- What it does: keeps a foam float from leaving the side of a submersible's hull.
- Datum: the hull's lengthwise axis, and the middle between two hoops. Angles are from the horizontal, upward.
- Hoops: centred 180 mm either side of the middle, 20 mm wide, outer radius 250 mm, each with M4 threads at 11° and 41°.
- Float: lies between the hoops with its surface at 249 mm radius. On it a raised panel, 256 mm long, spans about 14° to 37° and stands out to 254 mm. It must stay visible and free.
- Above, a strap begins at about 54°.
- Load: the float pushes with up to 65 N in water.
- It must not catch on a manway's edge.
- Two per robot, 24 a year.

A thin shell on the hoops adds least to the hull's section, so this is 3 mm 5052-H32 sheet, a grade that takes rolling well. It is cut flat by laser, holes included, then rolled to a 250 mm inner radius.

It is 380 mm long, which brings its ends flush with the outer faces of the hoops, and it spans 8° to 44°. The window is 264 mm long, from 13° to 38.5°, with 8 mm corners. That leaves 4 mm at each end of the raised panel and at least 5 mm above and below, while the frame still laps over the float all round.

Four M4 screws hold it, one at each thread in the hoops. They share 65 N, or 16 N each. Round-headed screws stand only about 2 mm proud.

Square ends would stand 3 mm above the hoops and could catch on a manway's edge. So the outer edge of each end has a bevel 5 mm long and 2.5 mm deep, which stops 1 mm short of the screw heads. It leaves an edge 0.5 mm high, since a thinner one would cut hands. The other outer edges, except the holes', are rounded by 1 mm. Bevels and rounding are milled while the sheet is still flat.

There are four more 4.5 mm holes along the borders and an 8 mm slit near each end. The slits have 3 mm corners, which the rounding cutter can follow.

CAD program (build123d, mm):

```python
"""Panel frame."""

from math import cos, radians, sin
from build123d import *

ARCH_R = 250
MID_X = 962
SIDES = (-1, 1)
CLEAR = {3: 3.4, 4: 4.5, 5: 5.5, 6: 6.6, 8: 9, 10: 11, 12: 13}
HOOP_X = (MID_X - 180, MID_X + 180)
HOOP_T = 20
FRAME_T, FRAME_ANGLES, FRAME_WINDOW_ANGLES, FRAME_SCREW_ANGLES = 3, (8, 44), (13, 38.5), (11, 41)
FRAME_WINDOW, FRAME_SLIT_X, FRAME_SLIT_ANGLES = 264, (-166, -158), (15, 37.5)
FRAME_WINDOW_R, FRAME_TIE_X = 8, 105
FRAME_SLIT_R, FRAME_ROUND, FRAME_BEVEL = 3, 1, (5, 2.5)  # the bevel's length and depth


def box(x0, x1, y0, y1):
    return [(x0, y0), (x1, y0), (x1, y1), (x0, y1)]


def frame(origin, z, x=None):
    return Plane(origin=origin, z_dir=z, x_dir=x).location


def drill(d, way, depth, points):
    with Locations(*[frame(p, way) for p in points]):
        Cylinder(d / 2, depth, align=(Align.CENTER, Align.CENTER, Align.MIN), mode=Mode.SUBTRACT)


def rolled_patch(x0, x1, angles, inner, outer, r=0):
    """A patch of a shell about the x axis, between two angles above +y, with corners rounded by r."""
    with BuildPart() as part:
        with BuildSketch(Plane.XY.rotated((angles[0], 0, 0))):
            Polygon(*box(x0, x1, inner, outer), align=None)
        revolve(axis=Axis.X, revolution_arc=angles[1] - angles[0])
        if r:
            fillet(part.edges().sort_by(SortBy.LENGTH)[:4], r)
    return part.part


def frame_screws(stations=HOOP_X):
    return [(Vector(x - MID_X, 0, 0) + way * (ARCH_R + FRAME_T), way) for x in stations for way in [Vector(0, cos(radians(a)), sin(radians(a))) for a in FRAME_SCREW_ANGLES]]


half, shell = (HOOP_X[1] - HOOP_X[0] + HOOP_T) / 2, (ARCH_R - 1, ARCH_R + FRAME_T + 1)
with BuildPart() as part:
    add(rolled_patch(-half, half, FRAME_ANGLES, ARCH_R, ARCH_R + FRAME_T))
    add(rolled_patch(-FRAME_WINDOW / 2, FRAME_WINDOW / 2, FRAME_WINDOW_ANGLES, *shell, FRAME_WINDOW_R), mode=Mode.SUBTRACT)
    for s in SIDES:
        add(rolled_patch(*sorted(s * x for x in FRAME_SLIT_X), FRAME_SLIT_ANGLES, *shell, FRAME_SLIT_R), mode=Mode.SUBTRACT)
    fillet(max(part.faces().filter_by(GeomType.CYLINDER), key=lambda f: f.area).edges(), FRAME_ROUND)
    # The bevels lead a manway's edge over the ends, and replace the rounding there
    (length, depth), outer = FRAME_BEVEL, ARCH_R + FRAME_T
    for s in SIDES:
        with BuildSketch(Plane.XY.rotated((FRAME_ANGLES[0] - 1, 0, 0))):
            corners = [(s * (half - 2 * length), outer + depth), (s * (half + length), outer - 2 * depth), (s * (half + length), outer + depth)]
            Polygon(*corners[::s], align=None)  # counterclockwise at either end
        revolve(axis=Axis.X, revolution_arc=FRAME_ANGLES[1] - FRAME_ANGLES[0] + 2, mode=Mode.SUBTRACT)
    for point, way in frame_screws([*HOOP_X, MID_X - FRAME_TIE_X, MID_X + FRAME_TIE_X]):
        drill(CLEAR[4], -way, FRAME_T + 1, [point + way / 2])

result = part.part
```
